A 95 g server fan hangs by four of these, and they must keep its vibration out of the sheet-metal bracket.

Take the outer face of the fan's end flange as zero. The flange is 5 mm thick with a 3.5 mm hole, whose centre is 4 mm from two edges of the body. The bracket is a 1 mm sheet whose near face stands 1.7 mm off the flange. Its slot is 4 mm wide and open at the top; the fan drops in and lifts out by hand. Beyond the sheet there is 3 mm of room. Nothing may stick out past the body's edges.

Behind the flange the space is clear to 2.4 mm from the hole's centre. At one end of the fan it narrows to another 3.5 mm hole, from 19.6 to 26 mm deep. The part is fitted from outside, without tools, and must stay put when the fan is lifted. Air is -10 to 70 °C. Quantity: 2,000,000 a year.

Only a soft part can both isolate and fit itself, so this is one piece of EPDM rubber, compression moulded. All its sections are round, so the mould parts along the axis.

From the bracket inward, an 8 mm head, 1.9 mm thick, stops the fan sliding off the sheet. The 4.2 mm neck is 1 mm long and lightly squeezed in the 4 mm slot. An 8 mm collar fills the 1.7 mm gap and holds the sheet off the body; 8 mm is also the most that the body's edges allow.

The shank is 3.7 mm thick in a 3.5 mm hole and 4.7 mm long in a 5 mm flange, so it sits squeezed and stretched. Behind it a 4.5 mm barb springs open, and its long taper eases it through the hole. The fitter pulls on a 3 mm tail that ends 21.5 mm deep in a 3.3 mm bead, which still enters the second hole where there is one.

The model, in CadQuery:

```python
"""Mount. z = 0 is the face of the flange; the tail points to -z."""

import cadquery as cq

FLANGE = 5
MOUNT_D, MOUNT_HEAD, MOUNT_COLLAR, NECK_D, NECK_L, MOUNT_ROUND = 8, 1.9, 1.7, 4.2, 1, 0.5
BARB_D, BARB_END, TAIL_D, TAIL_L, BEAD_D = 4.5, 10.4, 3, 21.5, 3.3
SHANK_D, SHANK_L = 3.7, 4.7  # squeezed in the flange's hole and stretched through it


def turned(*profile):
    """A round body from its (radius, z) outline."""
    return cq.Workplane("XZ").polyline(profile).close().revolve(360, (0, 0), (0, 1))


neck_top = MOUNT_COLLAR + NECK_L
mount = turned(
    (0, BEAD_D / 2 - TAIL_L),
    (TAIL_D / 2, BEAD_D / 2 - TAIL_L),
    (TAIL_D / 2, -BARB_END),
    (BEAD_D / 2, 0.3 - BARB_END),
    (BARB_D / 2, -FLANGE - 0.8),
    (BARB_D / 2, -SHANK_L),
    (SHANK_D / 2, -SHANK_L),
    (SHANK_D / 2, 0),
    (MOUNT_D / 2, 0),
    (MOUNT_D / 2, MOUNT_COLLAR),
    (NECK_D / 2, MOUNT_COLLAR),
    (NECK_D / 2, neck_top),
    (MOUNT_D / 2, neck_top),
    (MOUNT_D / 2, neck_top + MOUNT_HEAD),
    (0, neck_top + MOUNT_HEAD),
)
mount = (
    mount.edges("%CIRCLE")
    .edges(cq.selectors.RadiusNthSelector(-1))
    .filter(lambda e: e.Center().z > MOUNT_COLLAR / 2)
    .fillet(MOUNT_ROUND)
)
bead = cq.Workplane("XY", origin=(0, 0, BEAD_D / 2 - TAIL_L)).sphere(BEAD_D / 2)

result = mount.union(bead)
```
